If the screw in a robot's wheel hub works loose, the axle must not slide outward and take the belt pulley with it. This part stops it. The axle is 7.99 mm across. A fixed bearing holder surrounds it and ends in a plain ring, 16 mm outside and 12.5 mm inside; take that end as zero. The pulley's hub, 21 mm across, begins 11 mm further along and turns with the axle. Between them the axle has a flat, 3.5 mm from its axis and 6 mm long, centred at 5.5 mm. In normal running nothing may rub. Four are needed a year.

A plain ring fixed to the axle is enough, since it works only when something else has failed. It is turned from 6061-T6, 20 mm across and 10 mm long, with an 8 mm bore.

The length fills the 11 mm space and leaves 0.5 mm at each end. In normal running it touches neither neighbour, and a loose axle moves only 0.5 mm before the collar meets the holder. Its diameter covers the holder's whole 16 mm end, so the push is spread over the full ring.

One M4 thread runs radially at mid-length, directly over the axle's flat. The 6 mm wall gives the set screw a good length of thread. The flat keeps the screw from marking the axle's fitted surface, so the collar can be drawn off again. Chamfers of 0.4 mm ease it on.

CAD program (OpenSCAD, mm):

```openscad
// Inner collar.

$fn = 96;

AXLE_D = 8;
INNER_COLLAR = [20, 10];  // diameter, length
BREAK = 0.4;  // chamfer on the ring's edges, at the bore and outside

// A plain ring about z, centred on the origin.
module ring(d, bore, length, edge) {
    ri = bore / 2;
    ro = d / 2;
    h = length / 2;
    rotate_extrude()
        polygon([
            [ri + edge, -h], [ro - edge, -h],
            [ro, -h + edge], [ro, h - edge],
            [ro - edge, h], [ri + edge, h],
            [ri, h - edge], [ri, -h + edge]
        ]);
}

// A radial tapped hole, from the axis along +x.
module screw_hole(d, z) {
    translate([0, 0, z])
        rotate([0, 90, 0])
            cylinder(d = d, h = 20);
}

module collar(d, length) {
    difference() {
        ring(d, AXLE_D, length, BREAK);
        screw_hole(4, 0);
    }
}

collar(INNER_COLLAR[0], INNER_COLLAR[1]);
```
